Cables rise through the middle of a robot's waist, and gear grease must not reach them. Design the barrier between the two.

Heights are from the underside of the base's iron deck, upward. The deck has a 62 mm bore from 0 to 21 mm, and the face round its lower mouth is clear to 80 mm across. Above it, a gear sleeve with a 64 mm bore spins round your part between 60 and 120 mm. A lip seal for a 60 mm shaft sits in the turret from 137 to 145 mm. The turret's deck ends at 166 mm, with a 63 mm hole.

The part stands still with the base while the seal turns 170° either way round it, at up to 165°/s. It goes in from below, blind, through the fitted seal. The cables want at least 50 mm inside. Quantity: 400 a year.

The seal decides the material: its lip needs a smooth, round track, and at this slow speed plain steel wears little, so this is a C45 tube, turned, with the track and the press seat ground.

The seat is 62.06 mm across and 20 mm long, a press fit in the 62 mm bore. A 76 mm collar, 6 mm thick, stops it against the deck and sets its height. Above the seat the tube is 60 mm across, which leaves 2 mm all round inside the spinning sleeve. The bore is 53 mm, so the wall is 3.5 mm there.

The nose tapers by 4 mm in diameter over 6 mm of length, an 18° cone that opens the lip without cutting it. A shorter cone leads the press seat in. The tube ends 168 mm above the deck's underside, 2 mm proud of the turret's deck.

CAD program (CadQuery, mm):

```python
"""J1 guard tube, the barrier in the waist. Z = 0 is the collar's lower face, 6 mm below the underside of the base's deck.

DECK_UNDER (that underside) and DECK_CROWN (the top of the turret's deck) are heights above the base's foot.
"""

import cadquery as cq

LEAD_IN = 0.5
LEAD_TAPER = 1.5  # a leading cone is so many times as long as it is under size: 18 degrees
PRESS = 0.03

J1_SEAL_BORE = 60
DECK_UNDER = 220
DECK_CROWN = 386
GUARD_COLLAR = (76, 6)
GUARD_SEAT = (62 + 2 * PRESS, 20)
GUARD_TUBE = (J1_SEAL_BORE, DECK_CROWN - DECK_UNDER - 18)
GUARD_BORE = 53
SEAT_LEAD, TUBE_LEAD = 1, 4  # under size

collar_top = GUARD_COLLAR[1]
seat_top = collar_top + GUARD_SEAT[1]
top = seat_top + GUARD_TUBE[1]

# (diameter, z)
outside = [
    (GUARD_COLLAR[0] - 2 * LEAD_IN, 0),
    (GUARD_COLLAR[0], LEAD_IN),
    (GUARD_COLLAR[0], collar_top - LEAD_IN),
    (GUARD_COLLAR[0] - 2 * LEAD_IN, collar_top),
    (GUARD_SEAT[0], collar_top),
    (GUARD_SEAT[0], seat_top - LEAD_TAPER * SEAT_LEAD),
    (GUARD_SEAT[0] - SEAT_LEAD, seat_top),
    (GUARD_TUBE[0], seat_top),
    (GUARD_TUBE[0], top - LEAD_TAPER * TUBE_LEAD),
    (GUARD_TUBE[0] - TUBE_LEAD, top),
]
inside = [
    (GUARD_BORE + 2 * LEAD_IN, 0),
    (GUARD_BORE, LEAD_IN),
    (GUARD_BORE, top - LEAD_IN),
    (GUARD_BORE + 2 * LEAD_IN, top),
]

result = (
    cq.Workplane("XZ")
    .polyline([(d / 2, z) for d, z in outside + inside[::-1]])
    .close()
    .revolve(360, (0, 0, 0), (0, 1, 0))
)
```
